We need the revolving cone that enters a pipe's bore and centres it on a lathe. It must take bores of 36 to 85 mm, with 3.53 kN across and 5 kN of thrust, up to 2,500 rpm, in coolant. Run-out in service: 0.015 mm at most.

Zero is its back face, where a shim of Ø64 is clamped; measure towards the nose, in mm.

- A cap enters from behind: Ø56 neck, M56 × 1.5 thread from 2.5 to 10, then a Ø52.98 pilot to 17.5.
- A fixed washer, Ø46.8, starts at 18.
- A thrust bearing's turning washer, bore 27, outside 47, pushes forward on this piece at 33.
- A drawn needle cup, Ø26, lies from 33.5 to 49.5 and brings 4.8 kN across. It must turn with this piece and be removable.

Stay within Ø110 and 64 long. Yearly number: 3,000.

Steel pipe edges call for a hard cone, while the thread should stay tough. 42CrMo4 allows both: I turn it from bar and induction harden only the cone.

The cone is 75° included, from Ø32 to Ø98, so both end bores sit clear of its edges. A sharper 60° cone of the same length and nose would thin the wall over the thrust bearing. The head is 55 long, with a 12 mm rim.

The bores step down towards the nose, so one holding reaches them:

- M56 thread with a relief behind it
- Ø53 seat for the pilot
- Ø48 room with a flat floor at 33 for the washer
- Ø25.98 press seat for the cup

The last seat runs 1.5 mm past the cup, for puller claws. At least 4.8 mm of wall remains under the cone, and 4 mm closes the nose against coolant. Seats are ground with undercuts at their floors. The cone is ground last, turning on its own bearings, to remove their run-out.

The part in build123d (millimetres):

```python
"""Head."""

import math
from build123d import *

REAR_W = 15
FRONT_OD = 26
FRONT_W = 16
THRUST_OD = 47
THRUST_H = 15
PRESS = 0.02  # interference of the needle cup's N6 seat: the cup turns under the load, so it is tight
UNDERCUT_W, UNDERCUT_DEPTH, UNDERCUT_RAMP = 2.5, 0.3, 1.1  # DIN 509 E, where the grinding wheel runs out
LEAD_L, LEAD_DEPTH = 1.1, 0.3  # 15 degrees into each press seat
CORNER_R = 0.6
CHAMFER = 0.5
HEAD_D, HEAD_L, RIM_W, CONE_ANGLE = 98, 55, 12, 75
RIM_R, NOSE_R = 4, 1
CONE_SLOPE = math.tan(math.radians(CONE_ANGLE / 2))
NOSE_D = HEAD_D - 2 * (HEAD_L - RIM_W) * CONE_SLOPE
THREAD_D = 56
THREAD_CLEAR_D, RUN_OUT = THREAD_D + 0.5, 3  # counterbore before the thread and relief behind it
PILOT_SEAT_D, SEAT_Z, SEAT_FLOOR = 53, 12, 20  # centres the cap
COLLAR_T = 3
THRUST_Z = REAR_W + COLLAR_T  # the rear bearing begins level with the back face
THRUST_ROOM_D, THRUST_FLOOR = THRUST_OD + 1, THRUST_Z + THRUST_H  # the ground floor backs the whole housing washer
FRONT_SEAT_D, FRONT_Z = FRONT_OD - PRESS, THRUST_FLOOR + 0.5
FRONT_FLOOR = FRONT_Z + FRONT_W + 1.5  # room behind the cup for a puller's claws
UP = (Align.CENTER, Align.CENTER, Align.MIN)


def circle_at(builder, d, z):
    """The round edge of diameter d at height z."""
    return builder.edges().filter_by(GeomType.CIRCLE).sort_by(lambda e: abs(2 * e.radius - d) + abs(e.arc_center.Z - z))[0]


with BuildPart() as head:
    with BuildSketch(Plane.XZ):
        Polygon((0, 0), (HEAD_D / 2, 0), (HEAD_D / 2, RIM_W), (NOSE_D / 2, HEAD_L), (0, HEAD_L), align=None)
    revolve(axis=Axis.Z)
    fillet(circle_at(head, HEAD_D, 0), RIM_R)
    fillet(circle_at(head, NOSE_D, HEAD_L), NOSE_R)
    # Counterbore, thread and its relief, room for the thrust bearing
    for d, start, end in [(THREAD_CLEAR_D, 0, RUN_OUT), (THREAD_D, 0, SEAT_Z), (THREAD_CLEAR_D, SEAT_Z - RUN_OUT, SEAT_Z),
                          (THRUST_ROOM_D, 0, THRUST_FLOOR)]:
        with Locations((0, 0, start)):
            Cylinder(d / 2, end - start, align=UP, mode=Mode.SUBTRACT)
    fillet([circle_at(head, THREAD_CLEAR_D, SEAT_Z), circle_at(head, THRUST_ROOM_D, THRUST_FLOOR)], CORNER_R)
    # Seats for the cap's pilot and the needle bearing, each undercut at its floor
    for d, floor in [(PILOT_SEAT_D, SEAT_FLOOR), (FRONT_SEAT_D, FRONT_FLOOR)]:
        root = d / 2 + UNDERCUT_DEPTH
        with BuildSketch(Plane.XZ):
            Polygon((0, 0), (d / 2, 0), (d / 2, floor - UNDERCUT_W), (root, floor - UNDERCUT_W + UNDERCUT_RAMP),
                    (root, floor), (0, floor), align=None)
        revolve(axis=Axis.Z, mode=Mode.SUBTRACT)
        fillet(circle_at(head, 2 * root, floor), CORNER_R)
    with Locations((0, 0, THRUST_FLOOR)):
        Cone(FRONT_SEAT_D / 2 + LEAD_DEPTH, FRONT_SEAT_D / 2, LEAD_L, align=UP, mode=Mode.SUBTRACT)
    mouths = [(THREAD_CLEAR_D, 0), (PILOT_SEAT_D, SEAT_Z), (THRUST_ROOM_D, SEAT_FLOOR)]
    chamfer([circle_at(head, d, z) for d, z in mouths], CHAMFER)

result = head.part
```
